Each of the two meter terminals of a current transformer needs a contact that joins a 1.4 mm copper winding end inside the housing to a wire clamped under an M5 screw outside; 40,000 are needed a year. Take the top centre of the M5 square nut as datum. The nut is 8 mm across and 4 mm high, in a plastic block 11 mm wide. A 10 mm washer presses from above, and the screw is tightened to 2 N m. The housing wall is 2.5 mm thick, and its two halves close on the part from both sides, moving parallel to the block faces that are 11 mm apart. The coil beneath is a ring of 133.5 mm diameter, centred 73.5 mm below the datum and 25.5 mm towards the middle of the housing. The current is 5 A, continuous.

The contact must not rely on plastic, which creeps. So the part is a saddle of 1 mm brass that lies directly on the nut, and the screw clamps only metal. Brass C260 bends without cracking and takes solder; a progressive die makes it complete.

The top is 13 × 12 mm with a 5.3 mm hole. Its legs stand 11 mm apart inside and straddle the block. They also stop the plate from turning: 2 N m over legs 12 mm apart is about 167 N on each.

Below the top, each leg widens from 12 to 16 mm along 45 degree edges. As the housing halves close on these slopes, they wedge the plate down.

The outer leg runs on as a 5 mm wide tail, 9 mm below the datum, with a 1.8 mm hole for the wire. Beside that hole 3.2 mm² remains, for 1.6 A/mm². The inner leg stops at 5.25 mm, over 4 mm from the coil; at 9 mm it would be only about 0.5 mm away.

CAD program (OpenSCAD, mm):

```openscad
// Terminal plate. Saddle over the nut, so that the screw clamps only metal.

$fn = 96;
eps = 0.01;

WALL = 2.5;
TERMINAL_HOLE_D = 5.3;

// it straddles the nut's housing
PLATE_L = 13;
PLATE_W = 12;
PLATE_T = 1;
PLATE_BEND_R = 0.8;

TAIL_L = 9;
EAR_W = 16;
EAR_H = 2;
LUG_W = 5;
LUG_HOLE_D = 1.8;
EAR_Z = -(WALL + EAR_W - PLATE_W) / 2;
LEG = [[PLATE_W / 2, -WALL / 2], [EAR_W / 2, EAR_Z], [EAR_W / 2, EAR_Z - EAR_H]];  // half width, height
TAIL = concat(LEG, [[LUG_W / 2, EAR_Z - EAR_H], [LUG_W / 2, -TAIL_L]]);
LUG_Z = LUG_W / 2 - TAIL_L;
CORNER_R = 0.6;  // of stamped outlines

leg = (PLATE_L - PLATE_T) / 2;
neck = -PLATE_BEND_R - 0.1;  // where the bent strip meets the legs

// Area under a bend of radius r, open downwards
module arch(r) {
    x = PLATE_L / 2 - PLATE_T - PLATE_BEND_R;
    hull() {
        for (side = [-1, 1])
            translate([side * x, -PLATE_BEND_R]) circle(r);
        translate([-x - r, neck - 1]) square([2 * (x + r), 1]);
    }
}

// Stamped outline of a leg, cut off square at the neck
module outline(corners) {
    side = concat([[PLATE_W / 2, neck + 2 * CORNER_R]], corners);
    intersection() {
        offset(r = CORNER_R) offset(delta = -CORNER_R)
            offset(r = -CORNER_R) offset(delta = CORNER_R)
                polygon(concat(
                    [for (p = side) [-p[0], p[1]]],
                    [for (i = [len(side) - 1 : -1 : 0]) side[i]]
                ));
        translate([-EAR_W / 2, -TAIL_L])
            square([EAR_W, TAIL_L + neck + eps]);
    }
}

// The terminal plate without its holes
module saddle() {
    rotate([90, 0, 0])
        linear_extrude(PLATE_W, center = true)
            intersection() {
                difference() {
                    arch(PLATE_BEND_R + PLATE_T);
                    arch(PLATE_BEND_R);
                }
                translate([-PLATE_L / 2, neck])
                    square([PLATE_L, PLATE_T - neck]);
            }
    for (part = [[-leg, LEG], [leg, TAIL]])
        translate([part[0], 0, 0])
            rotate([90, 0, 90])
                linear_extrude(PLATE_T, center = true)
                    outline(part[1]);
}

// The closing halves wedge it down by the sloping ears of its legs; the outer leg ends in a solder lug
difference() {
    saddle();
    translate([0, 0, -eps])
        cylinder(d = TERMINAL_HOLE_D, h = PLATE_T + 2 * eps);
    translate([leg, 0, LUG_Z])
        rotate([0, 90, 0])
            cylinder(d = LUG_HOLE_D, h = 2 * PLATE_T, center = true);
}
```
